Infrared distance sensors in a floor robot each have an emitter and a receiver 9.4 mm apart, and a lens in front of each; ten lenses a robot make 5,000,000 a year. Four of the five sensors look at the floor, about 26 mm from their face. Each lens is glued from behind into its own cell, centred on its chip: 8.1 x 6.5 mm at the back, narrowing to 7.97 x 6.37 mm at the front wall. The cell's front wall is 1.7 mm thick, with a round 5.7 mm opening set 0.8 mm from the cell's centre toward the other cell. The circuit board lies 8 mm behind the face, and the optics need a focal length of 6 mm. Nothing may stand out of the face, where dust and knocks would scratch it.

Clear polycarbonate passes near infrared and moulds with polished faces, so no grinding is needed. With a refractive index of about 1.57 in the near infrared, a flat-backed lens of 6 mm focus needs a radius of 6 x 0.57 = 3.4 mm. The dome's 3.5 mm gives 3.5/0.57 = 6.1 mm, 2% long, which does no harm where no image is formed.

The dome is 5.6 mm across, filling the opening with 0.1 mm to spare, and 1.4 mm high, so it ends 0.3 mm behind the face. It sits 0.8 mm off the chip's axis. That tilts each beam inward, and the two cross at about 3.9 x 6.1/0.8 = 30 mm, close to the floor.

A flange 7.25 x 6.25 mm and 1.2 mm thick seats the lens in its cell and carries the glue. Its oblong shape keeps it from turning, and the dome enters its opening only one way round, so the offset always points the right way. On the outer side it is about 0.7 mm short of the cell's wall, which leaves room for the stub of the gate; the dome itself stays free of marks.

The part in OpenSCAD (millimetres):

```openscad
// Sensor lens.

$fn = 96;

SENSOR_CELL = [8, 6.4];
// 6 mm focus; set in from the chips, so that the two beams cross at the floor
LENS_D = 5.6;
LENS_R = 3.5;
LENS_FLANGE = 1.2;
LENS_SQUINT = 0.8;

eps = 0.01;

module plate(length, width, at = [0, 0], r = 0) {
    translate(at)
        offset(r = r)
            offset(delta = -r)
                square([length, width], center = true);
}

// From its seat in a cell of the housing; the dome stays behind the housing's face.
module sensor_lens() {
    centre = sqrt(pow(LENS_R, 2) - pow(LENS_D, 2) / 4);

    translate([-LENS_SQUINT, 0, 0])
        rotate_extrude()
            intersection() {
                translate([0, centre])
                    circle(LENS_R);
                translate([0, -LENS_R])
                    square([LENS_R, LENS_R + eps]);
            }

    linear_extrude(LENS_FLANGE)
        plate(SENSOR_CELL[0] - 0.75, SENSOR_CELL[1] - 0.15, [-0.3, 0], 0.6);  // short on the side of its gate
}

sensor_lens();
```
